- Joins a robotic mower's tail to its one trailing wheel, swivels endlessly, and drops 10 mm by its own weight when the mower is lifted, which trips a safety switch.
- Datum: swivel axis at ground level; z up; mm.
- Two plain bushes, 8 bore, between z 93 and z 115.
- Under the lower bush a 1.6 washer rests on a 3 mm cross pin, which carries the load.
- A magnet cap, pinned at z 129.5, needs the stem's end at z 134.
- Wheel: radius 32, tread 32 wide, hub 28 long, trailing the swivel axis by 22. On its axle it is held between a washer with a 3 mm pin and a push-on cap for 8 mm.
- Load: 150 N upward at the wheel.
- Mud, grass, hosing. 100,000 a year.

One bent rod can be swivel pin, crank and axle, with no weld to rust or crack. I take bright 304 rod of 7.94 mm (5/16 in), not 8: the difference lets it slide down freely in the bushes.

Three right-angle bends of 12 mm radius carry it out to 34 mm beside the wheel's middle, down, and back through the hub. The leg clears the tread by 14 mm and the crossbar by 11, so that grass can fall out.

The crank sees the worst load: 150 × 34 = 5,100 N mm over a section modulus of 49 mm³, or 104 MPa, about 120 with the twist. 304 yields above 200.

The holes for the 3 mm pins weaken the rod least on the neutral axis. So the upper two run across the direction of trail, and the one in the axle lies level. A CNC bender makes the stem from plain rod, and the holes are drilled afterwards in a jig: the one under the bushes begins only 2.4 mm from a bend and the axle's 3.2 mm, so bending would pull them out of round.

CAD program (CadQuery, mm):

```python
"""Caster stem. One rod, bent three times: swivel pin, crank and axle in one. The pin holes lie on the neutral axis of the load."""

import cadquery as cq

CASTER_TRAIL = 22
CASTER_R = 32
CARRIER_Z = 114
STEM_BEND = 12
STEM_TOP = 134
STEM_KNEE = 74
STEM_SIDE = 34
STEM_END = -18.5
STEM_ROD = 7.94  # 5/16 in bright rod, which slides freely in the pressed-in bushes of 8
CASTER_HUB = 28
STEM_PIN = (3, 12)
WASHER = (8.4, 16, 1.6)
BUSH_FLANGE = (15, 1)
BUSH_Z = 94
CASTER_DROP = 10


def bent_path(points, radius):
    """A wire through the points, with each right-angled corner rounded to the radius."""
    points = [cq.Vector(*p) for p in points]
    edges = []
    start = points[0]
    for before, corner, after in zip(points, points[1:], points[2:]):
        arc_start = corner + (before - corner).normalized() * radius
        arc_end = corner + (after - corner).normalized() * radius
        edges.append(cq.Edge.makeLine(start, arc_start))
        edges.append(cq.Edge.makeTangentArc(arc_start, corner - arc_start, arc_end))
        start = arc_end
    edges.append(cq.Edge.makeLine(start, points[-1]))
    return cq.Wire.assembleEdges(edges)


CAP_Z = CARRIER_Z + BUSH_FLANGE[1] + CASTER_DROP
STEM_PINS = (BUSH_Z - BUSH_FLANGE[1] - WASHER[2] - STEM_PIN[0] / 2, CASTER_HUB / 2 + 0.2 + WASHER[2] + STEM_PIN[0] / 2, (CAP_Z + STEM_TOP) / 2)

path = bent_path(
    [
        (0, 0, STEM_TOP),
        (0, 0, STEM_KNEE),
        (0, STEM_SIDE, STEM_KNEE),
        (-CASTER_TRAIL, STEM_SIDE, CASTER_R),
        (-CASTER_TRAIL, STEM_END, CASTER_R),
    ],
    STEM_BEND,
)

stem = (
    cq.Workplane("XY", origin=(0, 0, STEM_TOP))
    .circle(STEM_ROD / 2)
    .sweep(path)
    .faces(">Z or <Y")
    .edges()
    .chamfer(0.5)
)

swivel_pins = (
    cq.Workplane("XZ")
    .pushPoints([(0, z) for z in STEM_PINS[::2]])
    .circle(STEM_PIN[0] / 2)
    .extrude(10, both=True)
)
axle_pin = (
    cq.Workplane("YZ", origin=(-CASTER_TRAIL, STEM_PINS[1], CASTER_R))
    .circle(STEM_PIN[0] / 2)
    .extrude(10, both=True)
)

result = stem.cut(swivel_pins).cut(axle_pin)
```
